A small computer is clamped to a drone's leg at two places. Its case already carries one half of each clamp; design the other half. Put the datum on the leg's axis at mid-clamp, with z toward the computer.

- Leg: carbon tube, 20 mm outside, 1 mm wall. It must not be drilled or crushed.
- The case's half has a 20 mm half-round seat, 10 mm long. Its flat pads face this part at z = +0.5 and span 39 mm across the leg.
- Pilots of 2.3 mm, 10 mm deep, stand in those pads 15 mm either side of the axis.
- The computer weighs about 0.2 kg. A 3 g landing gives 6 N, shared by two clamps.
- Rain and vibration; it comes off for service with a screwdriver.
- Quantity: 200 yearly.

With 3 N a clamp, grip and ease of fitting decide the shape, not strength. At 200 a year a mould has little to earn back, so it is sintered in PA12, which also bears on the carbon without scoring it.

The cap is a half ring with a 20 mm bore and a 2.5 mm wall, as long as the seat opposite. Two ears, 4 mm thick, match the 39 mm pads and have 3.4 mm holes over the pilots.

The ears' faces stop 0.5 mm short of the leg's axis. With the pads 0.5 mm beyond it, a 1 mm gap remains, so the screws squeeze the tube and not plastic on plastic. A 13 mm screw passes the ear and the gap and still has 8 mm in the pilot.

The part in CadQuery (millimetres):

```python
"""Saddle cap."""

import cadquery as cq

M3_CLEAR = 3.4
LEG_D = 20
SADDLE_SCREW = 15

saddle = (
    cq.Workplane("XZ")
    .circle((LEG_D + 5) / 2)
    .extrude(5, both=True)
    .cut(cq.Workplane("XY", origin=(0, 0, -0.5)).box(40, 10, 20.5, centered=(True, True, False)))
)

flange = (
    cq.Workplane("XY", origin=(0, 0, -4.5))
    .box(2 * SADDLE_SCREW + 9, 10, 4, centered=(True, True, False))
    .edges("|Z")
    .fillet(2)
)

leg = cq.Workplane("XZ").circle(LEG_D / 2).extrude(5, both=True)

screws = (
    cq.Workplane("XY")
    .pushPoints([(SADDLE_SCREW, 0), (-SADDLE_SCREW, 0)])
    .circle(M3_CLEAR / 2)
    .extrude(-5)
)

result = saddle.union(flange).cut(leg).cut(screws)
```
